The temperature handle of a shower valve turns this part, which feeds a nut along to set the thermostat. The part itself must not move lengthwise. Zero is the front thrust face, where a 10 × 14 mm washer bears; plus is toward the user.

- Cartridge head: 10 mm bore from +0.5 to +8. Behind zero the room is 18.5 mm across.
- Nut: left-hand Tr 12 × 4 P2, 10 mm long. It moves between −17 to −7 (cold) and −13.5 to −3.5 (hot) and can't turn.
- A skirt, 2.5 mm thick where it is driven, seats at +10.5. The handle's hub sits on it and ends at +23. Both must turn with this part, and the hub must be clamped from the front.
- Fine angular setting is done elsewhere.
- Up to 310 N pushes it forward. The handle may be forced with 5 N m, which the skirt's stop takes.
- Sealed against 10 bar of warm water.
- 20,000 a year.

Forward thrust is the main load, so a 17 mm flange, 2 mm thick, bears on the washer. A clip in a groove at +8.1 stops the spindle from being pushed back, with 0.1 mm of play.

Between the two, a 9.93 mm shaft turns in the 10 mm bore on two O-rings. Their grooves are 7.5 mm in diameter, which squeezes the 1.5 mm cord by 17%.

Behind the flange the feed thread runs back to −13. Even at cold about 4.5 mm of full thread stays in the nut, and at hot the nut stops 1.5 mm short of the flange.

Skirt and hub sit on a 7.5 mm square. A spline would give finer steps, but nothing here needs them, and a square is four milled flats. At 5 N m it sees about 60 N/mm² in torsion, allowing for the tapped hole in its end. It ends at +22.5, half a millimetre inside the hub, so that an M4 screw in its end clamps the hub and not the spindle.

The spindle is turned from CW617N brass.

CAD program (FreeCAD, mm):

```python
"""Spindle."""

import FreeCAD as App
import Part
from FreeCAD import Vector
from math import radians, tan

PLAY = 0.2  # on the diameter of pieces that are pushed together
M4 = (4, 0.7)
FEED_D, FEED_CORE, FEED_LEAD, FEED_STARTS, FEED_CREST, FEED_ROOT_W, FEED_ANGLE = 12, 10, 4, 2, 0.25, 0.65, 30
FEED_PITCH, FEED_ROOTS = FEED_LEAD / FEED_STARTS, (FEED_CORE - 2 * FEED_CREST, FEED_D + 2 * FEED_CREST)
FEED_RELIEF = 3.15
SHAFT_RING = (7.5, 1.5)
GROOVE_W = {1.5: 2, 2: 2.65}  # by cord
BORE_D = 43
CLIP_W = 1.1
HEAD_END = 31
HEAD_FLOOR = 23.5
SHAFT_D = 9.93
WASHER_T = 0.5
E_CLIP_D = 8
END_FLOAT = 0.1
SQUARE = 7.5
SPINDLE_TIP, SPINDLE_FLANGE_D, SPINDLE_FLANGE_T, SPINDLE_SHOULDER, SPINDLE_END = -13, 17, 2, 10.5, 22.5
SPINDLE_GROOVES, SPINDLE_CLIP, SPINDLE_TAP = (2.8, 5.8), HEAD_END - HEAD_FLOOR + WASHER_T + END_FLOAT, 11
SCREW_START = SPINDLE_TIP - FEED_PITCH / 2


def cylinder(d, start, end):
    return Part.makeCylinder(d / 2, end - start, Vector(0, 0, start))


def chamfer_end(solid, z, size):
    """Chamfer the edges that lie at height z."""
    edges = [e for e in solid.Edges if all(abs(v.Z - z) < 1e-6 for v in e.Vertexes)]
    return solid.makeChamfer(size, edges)


def square_bar(side, start, end):
    return Part.makeBox(side, side, end - start, Vector(-side / 2, -side / 2, start))


def groove(d, start, end):
    """The ring to cut away for a groove down to diameter d."""
    return cylinder(d + 8, start, end).cut(cylinder(d, start, end))


def ring_groove(ring, middle):
    return groove(ring[0], middle - GROOVE_W[ring[1]] / 2, middle + GROOVE_W[ring[1]] / 2)


def tapped(thread, mouth, depth):
    """A blind tapped hole along Z, with the drill's run-out and point."""
    core_d = round(thread[0] - thread[1], 1)
    floor = mouth - depth - 1.5 * thread[1]
    point = 0.18 * core_d
    return cylinder(thread[0], mouth - depth, mouth).multiFuse([
        cylinder(core_d, floor, mouth - depth),
        Part.makeCone(0, core_d / 2, point, Vector(0, 0, floor - point)),
    ])


def feed_groove(root, crest, start, count):
    """One groove of the feed thread, swept along count half turns, the first from X at z = start."""
    depth = 1.2 * (crest - root) / 2
    flank = abs(depth) * tan(radians(FEED_ANGLE / 2))
    half_turn = Part.makeHelix(FEED_LEAD, FEED_PITCH, root / 2, 0, True).Edges[0]
    edges = []
    for n in range(count):
        edge = half_turn.copy()
        edge.Placement = App.Placement(
            Vector(0, 0, start + n * FEED_PITCH), App.Rotation(Vector(0, 0, 1), n % 2 * 180)
        )
        edges.append(edge)
    helix = Part.Wire(edges)
    points = [
        Vector(root / 2, 0, start - FEED_ROOT_W / 2),
        Vector(root / 2 + depth, 0, start - FEED_ROOT_W / 2 - flank),
        Vector(root / 2 + depth, 0, start + FEED_ROOT_W / 2 + flank),
        Vector(root / 2, 0, start + FEED_ROOT_W / 2),
    ]
    profile = Part.makePolygon(points + points[:1])
    return helix.makePipeShell([profile], True, True, 1)


# two O-ring grooves and a groove for the E-clip
shaft = chamfer_end(cylinder(SHAFT_D, 0, SPINDLE_END), SPINDLE_END, 0.5)
for middle in SPINDLE_GROOVES:
    shaft = shaft.cut(ring_groove(SHAFT_RING, middle))
shaft = shaft.cut(groove(E_CLIP_D, SPINDLE_CLIP, SPINDLE_CLIP + CLIP_W))

square = square_bar(BORE_D, SPINDLE_SHOULDER, SPINDLE_END).cut(square_bar(SQUARE, SPINDLE_SHOULDER, SPINDLE_END))
shaft = shaft.cut(square)

screw = chamfer_end(cylinder(FEED_D, SPINDLE_TIP, -SPINDLE_FLANGE_T), SPINDLE_TIP, 1.4)
screw = screw.cut(groove(FEED_ROOTS[0] - PLAY, -SPINDLE_FLANGE_T - FEED_RELIEF, -SPINDLE_FLANGE_T))
flange = chamfer_end(cylinder(SPINDLE_FLANGE_D, -SPINDLE_FLANGE_T, 0), 0, 0.3)

spindle = flange.multiFuse([shaft, screw]).cut(tapped(M4, SPINDLE_END, SPINDLE_TAP))

thread_groove = feed_groove(FEED_ROOTS[0], FEED_D, SCREW_START, 5)
for n in range(FEED_STARTS):
    spindle = spindle.cut(thread_groove.rotated(Vector(0, 0, 0), Vector(0, 0, 1), n * 360 / FEED_STARTS))

result = spindle
Part.show(result)
```
